The sloping panel in the middle of a robot's front carries the sensor that looks for people. The datum is the floor under the robot's centre: y forward, z up.

- Skirt below: top at z = 148, outer face at y = 231, inner face at y = 228.
- A shelf's 80 mm wide ear ends at y = 223, between z = 134 and 136.
- Deck above: underside at z = 258, front edge at y = 187. M4 screws come down through it at x = ±15, y = 152 and reach 7 mm below it.
- Covers at both sides: edges at x = ±93.5 at z = 148, and ±44.5 at z = 258.
- Sensor at z = 217: board 28 x 16 mm, fitted from behind with two ST2.2 x 6.5 screws 21 mm apart. Its 12 mm lens is 13 mm long and must stand at least 5 mm proud.
- Hand pushes of 50 N; UV-C; 60 °C in storage.
- Yearly need: 50.

The deck holds the panel from above, so its lower edge needs no screw. A tongue, 100 mm wide and 4 mm thick, drops 17 mm behind the skirt, with 0.3 mm of play in front and 0.7 mm to the shelf's ear. A 50 N push at the bottom goes into that ear. The tongue sees about 50 × 13.5 = 675 N·mm over 267 mm³, or 2.5 MPa.

The face runs from y = 231 to 187, a slope of 22°, and narrows from 186 to 88 mm, which leaves 0.5 mm to each cover. Printed in PETG on its top face, it needs no support under the slopes. PETG bears the 60 °C and is painted against UV-C.

Two 11 mm bosses under the top take M4 brass inserts, as threads cut in the print would wear.

The sensor's board lies on a thickened seat 7 mm behind the face, so the 13 mm lens stands 6 mm proud. The screws' pilot holes are 1.9 mm, so that they do not split the print, and stop 1.5 mm short of the face.

CAD program (CadQuery, mm):

```python
"""Front panel, built about the brief's datum but with the robot's front towards -y: y = 231 in the brief is y = -231 here."""

import math
import cadquery as cq

INSERT = {4: (5, 8)}  # heat-set inserts: hole, length
SENSOR_PILOT = 1.9  # for the sensors' ST2.2 tapping screws in PETG
WALL = 3
SEAM = 0.5
BELT_Z = 148
PANEL_W, PANEL_FACE, PANEL_R = 186, 231, 4
SHOULDER_Z = 258
FRONT_TOP = 88
ARM_TIP = 187
TONGUE_W, TONGUE_T, TONGUE_L, TONGUE_PLAY = 100, 4, 17, 0.3  # a panel's tongue lies between the skirt and an ear of the shelf
PANEL_IN = 135
PANEL_BACK = 205
BOSS_D, BOSS_H = 11, 12
PANEL_BOSSES = [(-15, -152), (15, -152)]
PIR_Z = 217
PIR_D = 12
PIR_PITCH = 21
PIR_SEAT = 7

PANEL_LEAN = math.degrees(math.atan2(PANEL_FACE - ARM_TIP, SHOULDER_Z - BELT_Z))


def on_panel(x, z):
    """A place on the front panel's sloping face, with z pointing out of it."""
    lean = math.radians(PANEL_LEAN)
    y = -PANEL_FACE + (z - BELT_Z) * math.tan(lean)
    return cq.Plane(origin=(x, y, z), xDir=(1, 0, 0), normal=(0, -math.cos(lean), math.sin(lean)))


def trapezoid(top, sensor_z=PIR_Z):
    """A sloping centre panel of that top width, with the seat of its infrared sensor."""
    rise = SHOULDER_Z - BELT_Z
    lean, narrow = (PANEL_FACE - ARM_TIP) / rise, (PANEL_W - top) / 2 / rise

    room_rise, room_depth = rise - WALL, 100
    room_y = -PANEL_FACE + WALL * math.hypot(1, lean) + room_depth / 2
    room_w = PANEL_W - 2 * WALL * math.hypot(1, narrow)
    room = (
        cq.Workplane("XY", origin=(0, 0, BELT_Z))
        .moveTo(0, room_y)
        .rect(room_w, room_depth)
        .workplane(offset=room_rise)
        .moveTo(0, room_y + lean * room_rise)
        .rect(room_w - 2 * narrow * room_rise, room_depth)
        .loft()
    )

    panel = (
        cq.Workplane("XY", origin=(0, 0, BELT_Z))
        .moveTo(0, -(PANEL_FACE + PANEL_BACK) / 2)
        .rect(PANEL_W, PANEL_FACE - PANEL_BACK)
        .workplane(offset=rise)
        .moveTo(0, -(ARM_TIP + PANEL_IN) / 2)
        .rect(top, ARM_TIP - PANEL_IN)
        .loft()
    )
    # the two sloping front edges
    mid_y, mid_z = -(PANEL_FACE + ARM_TIP) / 2, (BELT_Z + SHOULDER_Z) / 2
    panel = panel.edges(
        cq.selectors.BoxSelector((-PANEL_W, mid_y - 5, mid_z - 5), (PANEL_W, mid_y + 5, mid_z + 5))
    ).fillet(PANEL_R)
    below_seam = cq.Workplane("XY", origin=(0, -PANEL_FACE, BELT_Z + SEAM)).rect(2 * PANEL_W, 200).extrude(-10)
    panel = panel.cut(room).cut(below_seam)

    front, tip = WALL + TONGUE_PLAY - PANEL_FACE, BELT_Z - TONGUE_L
    back = front + TONGUE_T
    tongue = (
        cq.Workplane("YZ")
        .polyline([
            (front, BELT_Z + 7),
            (front, tip + 2),
            (front + 1, tip),
            (back - 1, tip),
            (back, tip + 2),
            (back, BELT_Z + 14),
        ])
        .close()
        .extrude(TONGUE_W / 2, both=True)
    )
    panel = panel.union(tongue)

    bosses = cq.Workplane("XY", origin=(0, 0, SHOULDER_Z)).pushPoints(PANEL_BOSSES)
    panel = panel.union(bosses.circle(BOSS_D / 2).extrude(-BOSS_H))
    inserts = cq.Workplane("XY", origin=(0, 0, SHOULDER_Z)).pushPoints(PANEL_BOSSES)
    panel = panel.cut(inserts.circle(INSERT[4][0] / 2).extrude(-(INSERT[4][1] + 2)))

    face = on_panel(0, sensor_z)
    seat = (
        cq.Workplane(face)
        .workplane(offset=-2)
        .rect(30 + 10, 18 + 10)
        .workplane(offset=2 - PIR_SEAT)
        .rect(30, 18)
        .loft()
    )
    lens = cq.Workplane(face).workplane(offset=-PIR_SEAT).circle(PIR_D / 2 + 0.2).extrude(PIR_SEAT)
    pilots = (
        cq.Workplane(face)
        .workplane(offset=-PIR_SEAT)
        .pushPoints([(-PIR_PITCH / 2, 0), (PIR_PITCH / 2, 0)])
        .circle(SENSOR_PILOT / 2)
        .extrude(5.5)
    )
    return panel.union(seat).cut(lens).cut(pilots)


result = trapezoid(FRONT_TOP)
```
